A vacuum tool tilts on this part, which is turned by a crank at one end and carries the tool's beam at the other: 390 N·m of bending at the front bearing and up to 320 N·m of torque if the tool jams. From the middle between two ball bearings of 35 x 62 x 14 mm, whose outer faces lie at ±52 mm, the crank (bore 35 mm, key 10 x 8 x 25 mm) fills -103.5 to -78.1 mm, with a spacer between it and the bearing and another, 76 mm long, between the two bearings, and a flange of 46 mm bore is welded on from +54 to +68 mm; the beam's plate bolts to that flange and has a 25 mm centring recess 6 mm deep. All of it must come apart from the crank's end, and 60 are needed a year.

Everything slides on from the crank's end, so the diameter may grow only towards the tool. A 43 mm shoulder at +52 mm stops the front bearing. At the other end an M12 thread, 24 mm deep, takes a screw and washer. The shaft ends 0.5 mm inside the crank's face, so the washer clamps crank, spacers and bearings against the shoulder.

At 35 mm the bending stress is 390,000 / 4209 = 93 MPa and the torque adds 38 MPa of shear, which C45 carries easily. The key presses on the shaft's groove with 18,300 / (25 x 5) = 146 MPa.

Only the two bearing seats are ground to 35.01 mm. The rest is 34.95 mm, so the bearings need force only where they cross or reach a seat. A 45.9 mm collar takes the welded flange, and a 24.9 mm pilot beyond it centres the beam.

The model, in FreeCAD:

```python
"""Tilt shaft."""

import math

import FreeCAD as App
import Part
from FreeCAD import Vector

T25 = 25.4
PITCH = {4: 0.7, 5: 0.8, 6: 1, 8: 1.25, 10: 1.5, 12: 1.75, 16: 2}
SPIGOT_PLAY = 0.1


def tan(degrees):
    return math.tan(math.radians(degrees))


PILOT = 25
PILOT_H = 5


class B6007:
    """A sealed ball bearing. Its snap ring lies against the housing, out of which it stands proud."""

    bore = 35
    od = 62
    width = 14
    rows = 1
    ball = 8
    proud = 3.8


TILT_STACK = 104
TILT_SEAT = B6007.bore + 0.01
TILT_X = -122
CRANK_COLLAR = 6
KEY_W = 10
KEY_DEEP = 5
TILT_SPACER_D = 43
SHAFT_THREAD = 24
TOOL_FLANGE_X = 54
TOOL_FLANGE_T = 14
TOOL_COLLAR = 46


class TILT_EYE:
    bore = 20
    ball = 34.93
    ball_w = 25
    eye = 46
    eye_w = 18
    length = 77
    neck = 27.5
    flats = 30
    thread_l = 33


CRANK_X = TILT_X + TILT_EYE.ball_w / 2 + CRANK_COLLAR


def rod(d, z0, z1, edge=0.5):
    return [(d - 2 * edge, z0), (d, z0 + edge), (d, z1 - edge), (d - 2 * edge, z1)]


SHAFT_D, SHAFT_WAIST, SHAFT_END, SHAFT_FACE = B6007.bore - 0.05, TILT_STACK / 2 - B6007.width - 3, CRANK_X + 0.5, TOOL_FLANGE_X + TOOL_FLANGE_T
KEYWAY_ENDS = (CRANK_X - 1, CRANK_X + T25)
TILT_SHAFT = [(SHAFT_D - 1.6, SHAFT_END), (SHAFT_D, SHAFT_END + 0.8), (SHAFT_D, -TILT_STACK / 2 - 4), (TILT_SEAT, -TILT_STACK / 2 - 2), (TILT_SEAT, -SHAFT_WAIST - 2), (SHAFT_D, -SHAFT_WAIST),
              (SHAFT_D, SHAFT_WAIST), (TILT_SEAT, SHAFT_WAIST + 2), (TILT_SEAT, TILT_STACK / 2), (TILT_SPACER_D, TILT_STACK / 2), (TILT_SPACER_D, TOOL_FLANGE_X), *rod(TOOL_COLLAR - SPIGOT_PLAY, TOOL_FLANGE_X, SHAFT_FACE - 0.5),
              (PILOT - SPIGOT_PLAY, SHAFT_FACE - 0.5), (PILOT - SPIGOT_PLAY, SHAFT_FACE + PILOT_H - 0.5), (PILOT - SPIGOT_PLAY - 1, SHAFT_FACE + PILOT_H)]
X = Vector(1, 0, 0)
Z = Vector(0, 0, 1)


def drilled(piece, point, way, d, deep):
    """A plain hole that runs that way from point."""
    return piece.cut(Part.makeCylinder(d / 2, deep, point, way))


def tap_drill(thread):
    return round(thread - PITCH[thread], 1)


def tap_drill_depth(thread, deep):
    return math.ceil(deep + 3 * PITCH[thread])


def blind(piece, point, way, d, deep):
    """A hole that ends in the drill's point."""
    piece = drilled(piece, point, way, d, deep)
    return piece.cut(Part.makeCone(d / 2, 0, d / 2 / tan(59), point + way * deep, way))


def tapped(piece, point, way, thread, deep):
    """A blind thread, with the drill's run-out under it."""
    piece = drilled(piece, point, way, thread, deep)
    return blind(piece, point, way, tap_drill(thread), tap_drill_depth(thread, deep))


def turned(outside):
    profile = outside + [(0, outside[-1][1]), (0, outside[0][1]), outside[0]]
    wire = Part.makePolygon([Vector(d / 2, 0, z) for d, z in profile])
    return Part.Face(wire).revolve(Vector(0, 0, 0), Z, 360)


def keyway():
    """The key's slot, open at the shaft's end and round at the other."""
    x = B6007.bore / 2 - KEY_DEEP
    r = KEY_W / 2
    z0, z1 = KEYWAY_ENDS
    a, b = Vector(x, -r, z0), Vector(x, -r, z1)
    c, d = Vector(x, r, z1), Vector(x, r, z0)
    wire = Part.Wire([
        Part.LineSegment(a, b).toShape(),
        Part.Arc(b, Vector(x, 0, z1 + r), c).toShape(),
        Part.LineSegment(c, d).toShape(),
        Part.LineSegment(d, a).toShape(),
    ])
    return Part.Face(wire).extrude(X * KEY_DEEP)


shaft = turned(TILT_SHAFT)
shaft = tapped(shaft, Vector(0, 0, SHAFT_END), Z, 12, SHAFT_THREAD)
shaft = shaft.cut(keyway())

result = shaft.removeSplitter()
Part.show(result)
```
